Driving rain must stay out of a wall-mounted electrical panel whose door has no gasket, and this part is its roof. Taking the centre line, the box's outer back face and the top of its walls as datum, the box is 362 mm wide and 126.5 deep with inward flanges on top, and the house wall is 4.5 behind it; the door is 368 wide, its skin lies 127.5 to 129 forward and its side flanges reach back to 113, its top edge is 1.2 below the datum when shut, and to open it drops 24 and swings about a pin at x -187.5, 101.5 forward, its notched hinge corner then 37 below. A rain hub or a closed cap goes over a 63 mm opening in the roof, centred 44.5 forward, and bolts on with four M5 screws on a 68 mm square; output is 60,000 a year, for -25 to 40 °C.

Overlap has to do the work of a seal, so every edge of this 1.5 mm galvanised sheet turns down outside the box. It is stamped, folded, spot welded to the box's top flanges and powder coated.

- **Front lip:** it ends 21 mm below the walls' top and covers 19.8 mm of the shut door, but only 8 mm at the notched hinge corner, which is then 13 below. After its 24 mm drop the door clears it by 4.2 mm, so a lip 5 mm deeper would trap the door.
- **Skirts:** sides and rear reach 35.5 mm down. Ahead of 107.5 mm the sides are cut back to the lip's depth, because the door's hinged edge swings out there.
- **Corners:** lip and rear skirt run the full 378 mm and close the ends of the side skirts.
- **Hub seat:** the opening's rim is raised 4.4 mm, so water lying on the roof can't run in. Tapped collars give the M5 screws 2.9 mm of thread instead of 1.5.

The model, in build123d:

```python
"""Hood."""

from build123d import *

T = 1.5  # steel sheet, and its inside bend radius
BEND, SEAM = 2 * T, 0.3  # outside radius; gap where two flanges meet
RELIEF = BEND + 0.5  # at a folded corner
HOOD_W, HOOD_D, LIP, SKIRT = 378, 133, 22.5, 37
NOTCH_Y, NOTCH_STEP = -107.5, 9.5  # the skirt is cut back where the door swings
HUB_Y, HUB_PITCH = -44.5, 68
HUB_D, RIM_D, RIM_H = 63, 67, 4.4  # seat of a bolt-on 2 in rain hub
COLLAR_H = 1.4  # tapped collars
HUB_SCREWS = [(i * HUB_PITCH / 2, HUB_Y + j * HUB_PITCH / 2) for i in (-1, 1) for j in (-1, 1)]
UP = (Align.CENTER, Align.CENTER, Align.MIN)


def block(x, y, z):
    """A box between two values on each axis."""
    with BuildPart() as part:
        with Locations((sum(x) / 2, sum(y) / 2, sum(z) / 2)):
            Box(*(abs(b - a) for a, b in (x, y, z)))
    return part.part


def folded(plane, points, length, t=T):
    """Sheet folded along a centre line, extruded from the plane."""
    with BuildPart() as part:
        with BuildSketch(plane):
            with BuildLine():
                FilletPolyline(*points, radius=1.5 * t)
            trace(line_width=t)
        extrude(amount=length, dir=plane.z_dir)
    return part.part


def emboss(d, h, hole):
    """A pierced boss with walls at 45 degrees, raised from the sheet under z = 0."""
    Cone(d / 2 + h, d / 2, h, align=UP)
    with Locations((0, 0, -T)):
        Cone(d / 2 + h, d / 2, h, align=UP, mode=Mode.SUBTRACT)
    Cylinder(hole / 2, h, align=UP, mode=Mode.SUBTRACT)


def collar(thread):
    """A tapped collar, drawn up from the sheet under z = 0."""
    Cylinder((thread + T) / 2, COLLAR_H, align=UP)
    Cylinder(thread / 2, 2 * T, mode=Mode.SUBTRACT)


x, front = HOOD_W / 2 - T / 2, T - HOOD_D
top, lip, skirt = -BEND, T - LIP, T - SKIRT
with BuildPart() as hood:
    add(folded(Plane.YZ.offset(RELIEF - HOOD_W / 2), [(T / 2, skirt), (T / 2, T / 2), (front + T / 2, T / 2), (front + T / 2, lip)], HOOD_W - 2 * RELIEF))
    add(folded(Plane.XZ.offset(RELIEF - T), [(-x, lip), (-x, T / 2), (x, T / 2), (x, lip)], HOOD_D - 2 * RELIEF))
    with BuildSketch(Plane.YZ.offset(-x), Plane.YZ.offset(x)):
        Polygon((front + T + SEAM, top), (front + T + SEAM, lip), (NOTCH_Y, lip), (NOTCH_Y, skirt + NOTCH_STEP),
                (NOTCH_Y + NOTCH_STEP, skirt), (-SEAM, skirt), (-SEAM, top), align=None)
    extrude(amount=T / 2, both=True)
    for y, z in ((front, lip), (0, skirt)):  # lip and rear skirt close the corners
        add(block((-HOOD_W / 2, HOOD_W / 2), (y, y + T), (z, top)))
    with Locations((0, HUB_Y, T)):
        emboss(RIM_D, RIM_H, HUB_D)
    with Locations(*[(*at, T) for at in HUB_SCREWS]):
        collar(5)

result = hood.part
```
